Follower between a jaw and the cone that closes it, in a small air gripper.
- Pin: hardened needle, 3 mm, at most 0.002 under size, fixed in the jaw. The roller turns on it.
- Fork: 3.2 mm between the cheeks.
- Cone: hardened and ground. Its surface lies 3.5 mm from the pin's axis. Across the roller the cone is convex, with a radius that grows from 5.3 to 7.7 mm over the stroke.
- Load: 90 N at most, square to the cone, while rolling a few millimetres back and forth.
- Life: three million strokes, greased but not sealed.
- Each gripper has four, so 2,000 a year.

A plain cylinder would touch the convex cone at a point. The tread is therefore hollowed to R8. That is close to the cone's curve but still flatter than its largest radius of 7.7 mm, so contact stays in the middle and never moves to the roller's edges.

100Cr6, hardened right through, suits both the tread and the bore. The roller is turned with grinding stock, then ground in the bore, and in the tread with a formed wheel.

It is 7 mm across at the waist and 3 mm wide, which leaves 0.2 mm in the fork. The bore is 3.03 mm and runs straight on the needle. With its edges chamfered it bears over 2.6 mm: 90 / (3 × 2.6) is about 12 MPa, modest for a greased joint that only rocks.

The part in FreeCAD (millimetres):

```python
"""Roller."""

import FreeCAD as App
import Part
from FreeCAD import Vector

PIN_RUN_D = 3.03
ROLLER_D = 7
ROLLER_W = 3
ROLLER_EDGE = 0.2
TREAD_R = 8  # the hollow tread hugs the cone: 1260 MPa at 6 bar and 1400 at 8 bar in mid stroke

base = Vector(0, 0, -ROLLER_W / 2)
roller = Part.makeCylinder(ROLLER_D / 2 + ROLLER_EDGE, ROLLER_W, base)
roller = roller.cut(Part.makeTorus(ROLLER_D / 2 + TREAD_R, TREAD_R))
roller = roller.cut(Part.makeCylinder(PIN_RUN_D / 2, ROLLER_W, base))
rims = [e for e in roller.Edges if abs(abs(e.CenterOfMass.z) - ROLLER_W / 2) < 1e-3]
roller = roller.makeChamfer(ROLLER_EDGE, rims)

result = roller
Part.show(result)
```
